- Need: 200,000 a year, two per toy robot. The part is the dark ring of an ear, which lights up from inside and carries an opaque cap in its middle.
- Datum: the inner face of a groove in the head, on the ear's axis; outward is positive. The head's two halves close round the groove.
- Groove: 0 to 1.3, 17.8 across. Outside it the opening is 14.2 across, and the ear's face is at 3.0.
- Cap: 8.2 across and 1.6 thick, cemented with its back at 2.6. A gate stub of up to 0.5 stands in the middle of that back.
- LED: 5 mm, 8.6 long with its 1 mm flange, which is 5.8 across; cemented from inside, with the back of its flange at -7.5.
- Load: 67 N outward, if a child gets hold of it.

Light has to pass, yet the ring should look dark when off, so it is smoked polycarbonate, which is also tough enough for knocks.

A flange 17.4 across and 1.25 thick lies in the groove and is trapped as the head closes. It overlaps the opening by 1.6. Pulled with 67 N, its root shears at 67 / (π x 14 x 1.25) = 1.2 MPa, so the pull needs no cement. Turning does: nothing in the round groove would keep the round flange from it, and a child who twists the ring would twist off the LED's leads. So a drop of cement goes into the groove of the head's front half before the ear is laid in. Toy tests twist with 0.34 N m, which is 340 / 8.7 = 39 N at the flange's rim. Spread over 15 mm², the drop bears 39 / 15 = 2.6 MPa; a cement suited to both the ABS head and polycarbonate holds 5 MPa or more. The rear half stays free of cement, so that the head can still be opened.

Inward runs a tube with a bore of 5.06 to 5.16 for the LED and a lead-in at its mouth. The LED's flange stops on the tube's end, and its tip stays 0.3 short of the floor. That floor is 1.2 thick. In front of it a recess 8.3 across takes the cap, with a pocket 0.5 deep for the cap's gate stub.

The ring's own gate lies on a flat of the flange, 8.2 from the axis, clear of the groove.

The part in FreeCAD (millimetres):

```python
"""Ear ring, about x with outward along +x; the brief's datum lies at x = 38.3."""

from math import radians, tan
import FreeCAD as App
import Part
from FreeCAD import Vector

GATE_ROOM = 0.5  # left for the stub of a gate, where it lies on a fitted face
EAR_X = 41.3
EAR_RING_R = 7.0
EAR_CAP_R = 4.1
EAR_FLANGE_X, EAR_LED_X = (38.3, 39.6), 30.8

a, b = EAR_FLANGE_X
seat = EAR_LED_X + 1

# about x, with a socket for a 5 mm LED; its flange is cemented into the head's front half
corners = [(2.7, seat), (3.7, seat), (3.85, a + 0.05), (8.7, a + 0.05), (8.7, b), (EAR_RING_R, b),
           (EAR_RING_R - 0.05, EAR_X + 0.5), (EAR_CAP_R + 0.05, EAR_X + 1.3),
           (EAR_CAP_R + 0.05, EAR_X - 0.4), (0, EAR_X - 0.4), (0, b + 0.1), (2.53, b + 0.1), (2.58, seat + 0.3)]
points = [Vector(x, 0, r) for r, x in corners]
profile = Part.Face(Part.makePolygon(points + points[:1]))
ring = profile.revolve(Vector(0, 0, 0), Vector(1, 0, 0), 360)

# rounded outer rim
rim = [e for e in ring.Edges if isinstance(e.Curve, Part.Circle) and abs(e.CenterOfMass.x - (EAR_X + 0.5)) < 1e-3]
ring = ring.makeFillet(0.8, rim)

# flat for the gate
flat = Part.makeBox(b - a, 10, GATE_ROOM - 8.7 + 10, Vector(a, -5, -10))
ring = ring.cut(flat)

# pocket behind the cap's gate
depth = 0.4 + GATE_ROOM
pocket = Part.makeCone(1.1, 1.1 + depth * tan(radians(10)), depth, Vector(EAR_X - depth, 0, 0), Vector(1, 0, 0))
ring = ring.cut(pocket)

result = ring.removeSplitter()
Part.show(result)
```
